Turn 200 A through a right angle: that is this part's job, at the end of a cable lug inside a rubber connector. The cable axis runs towards −x and the contact probe's axis towards +y; they cross at the origin.

At x = −16 mm the head joins an aluminium barrel 16 mm across. The probe has a 3/8-16 stud and a shoulder 12.7 mm across, which must seat square at y = 4.75 mm. The stud is 12.5 mm long, with a plain 7.6 mm tip running 4.5 mm further into a free pocket. It is tightened to between 11 and 14 N m. The lug is pushed in through a greased rubber bore of 15 mm, which ends in a rounded nose at x = 9 mm. Faults reach 10 kA for 10 cycles. We need 200,000 a year.

Copper ETP carries the current and takes a thread. At this volume the blank is cold-headed and faced; seat and thread are cut after the barrel is welded on, in one clamping, so that the probe stands square.

The head is 16 mm across, no fatter than the barrel, with a 2.5 mm rounded nose to pass the rubber. At y = 4.75 the flat across it is 12.9 mm wide, just enough to carry the whole 12.7 mm shoulder. A 30° ramp leads from the seat back to the full diameter.

The thread runs right through the 12.75 mm below the seat, so the stud's plain tip can pass out behind. A 10 mm countersink clears the first turn. Beside the hole 55 mm² of copper remains. About half the current has entered the probe by then: 100 / 55 = 1.8 A/mm². Tin protects the contact faces.

The part in FreeCAD (millimetres):

```python
"""Lug head."""

from math import radians, tan
import FreeCAD as App
import Part
from FreeCAD import Vector

LUG_R = 8
LUG_END = 9
WELD_X = -16
LUG_NOSE = 2.5
SEAT_Y, SEAT_X, RAMP, SINK_D = 4.75, -7.5, 30, 10  # flat for the probe's shoulder, the ramp behind it, and the thread's countersink
THREAD_D = 9.525

head = Part.makeCylinder(LUG_R, LUG_END - WELD_X, Vector(WELD_X, 0, 0), Vector(1, 0, 0))
nose = [e for e in head.Edges if abs(e.CenterOfMass.x - LUG_END) < 1e-4]
head = head.makeFillet(LUG_NOSE, nose)

points = [
    (SEAT_X, SEAT_Y),
    (LUG_END, SEAT_Y),
    (LUG_END, 2 * LUG_R),
    (WELD_X, 2 * LUG_R),
    (WELD_X, SEAT_Y + (SEAT_X - WELD_X) * tan(radians(RAMP))),
]
outline = Part.makePolygon([Vector(x, y, -LUG_R) for x, y in points + points[:1]])
head = head.cut(Part.Face(outline).extrude(Vector(0, 0, 2 * LUG_R)))

seat = Vector(0, SEAT_Y, 0)
down = Vector(0, -1, 0)
sink = Part.makeCone(SINK_D / 2, 0, SINK_D / 2 * tan(radians(RAMP)), seat, down)
hole = Part.makeCylinder(THREAD_D / 2, SEAT_Y + 2 * LUG_R, seat, down)
head = head.cut(sink).cut(hole)

result = head.removeSplitter()
Part.show(result)
```
